This disc closes the top of a robot's fixed base drum, 850 mm across, and turns with the column above it; 400 are needed a year. From the turning axis, with x toward the cable riser, it meets eight M8 threads in the column on a 480 mm circle (first at 22.5°), a 60 mm cable grommet made for 6 mm plate at x = 350, a 40 mm stop pin at x = -230, and a gauge pin at radius 286, 60°. Screw heads 24 mm across on a 372 mm circle rise 3 mm into its plane. It carries three conduit clamps, each on two M6 screws at radii 348 and 452, at -70°, -141° and -178°, and a cable hanger on M6 screws at (246, 281) and (288, 254). Clay crumbs fall on it.

The grommet asks for 6 mm plate, and 6 mm also gives the M6 screws six turns of thread, so no nuts are needed inside the drum. S235 plate is laser-cut, then drilled and tapped in a jig.

The outside is 930 mm. That overhangs the drum by 40 mm, so crumbs fall clear of the gap, and leaves 13 mm of plate beyond the centres of the outermost clamp screws. The 404 mm bore clears the screw heads, which reach out to 396 mm across.

Eight 9 mm holes take the column's screws. The stop pin gets a 42 mm hole, so that its blow goes into the column and not into the plate, and the gauge pin gets 14 mm. Both edges of the rim are chamfered 0.5 mm, because people work beside it and paint thins on a sharp edge. The disc weighs about 26 kg.

The model, in CadQuery:

```python
"""Cover disc."""

import math
import cadquery as cq


def ring(count, circle, start=0.0):
    return [(circle / 2 * cos(start + 360 * k / count), circle / 2 * sin(start + 360 * k / count)) for k in range(count)]


def sin(angle):
    return math.sin(math.radians(angle))


def cos(angle):
    return math.cos(math.radians(angle))


CLEAR = {3: 3.4, 4: 4.5, 5: 5.5, 6: 6.6, 8: 9, 10: 11, 12: 13.5, 16: 17.5}
CLAMP_SPOTS = [(0, -52), (0, 52)]
CLAMP_M = 6
A1_STOP_R = 230
STOP_PIN_D = 40
A1_GAUGE_R = 286
A1_GAUGE_ANGLE = 60
RISER_X = -350  # the cable riser in the column's own frame, whose x points the other way; on the disc it is at x = 350
DISC_R, DISC_T, DISC_BORE, DISC_SPOTS = 465, 6, 404, ring(8, 480, 22.5)
DISC_EDGE = 0.5  # both edges of the rim are broken
POST_SPOTS = [(0, -25), (0, 25)]
DISC_CLAMPS = [((400 + y) * cos(a), (400 + y) * sin(a)) for a in (-70, -141, -178) for _, y in CLAMP_SPOTS]
HANGER_TOE = 12
HANGER_R, HANGER_ANGLE = 378, 45  # radius and angle of the point midway between the cable hanger's screws
HANGER_TURN = HANGER_ANGLE + HANGER_TOE
HANGER_PAD = [(HANGER_R * cos(HANGER_ANGLE) - y * sin(HANGER_TURN), HANGER_R * sin(HANGER_ANGLE) + y * cos(HANGER_TURN)) for _, y in POST_SPOTS]
GROMMET_D = 60


disc = (
    cq.Workplane("XY")
    .circle(DISC_R)
    .circle(DISC_BORE / 2)
    .extrude(DISC_T)
    .edges(cq.selectors.RadiusNthSelector(-1))
    .chamfer(DISC_EDGE)
)

disc = (
    disc.faces(">Z")
    .workplane(origin=(0, 0, DISC_T))
    .pushPoints(DISC_SPOTS)
    .hole(CLEAR[8])
    .pushPoints([(-RISER_X, 0)])
    .hole(GROMMET_D)
    .pushPoints([(-A1_STOP_R, 0)])
    .hole(STOP_PIN_D + 2)
    .pushPoints(ring(1, 2 * A1_GAUGE_R, A1_GAUGE_ANGLE))
    .hole(14)
    .pushPoints(HANGER_PAD + DISC_CLAMPS)
    .hole(CLAMP_M)
)

result = disc
```
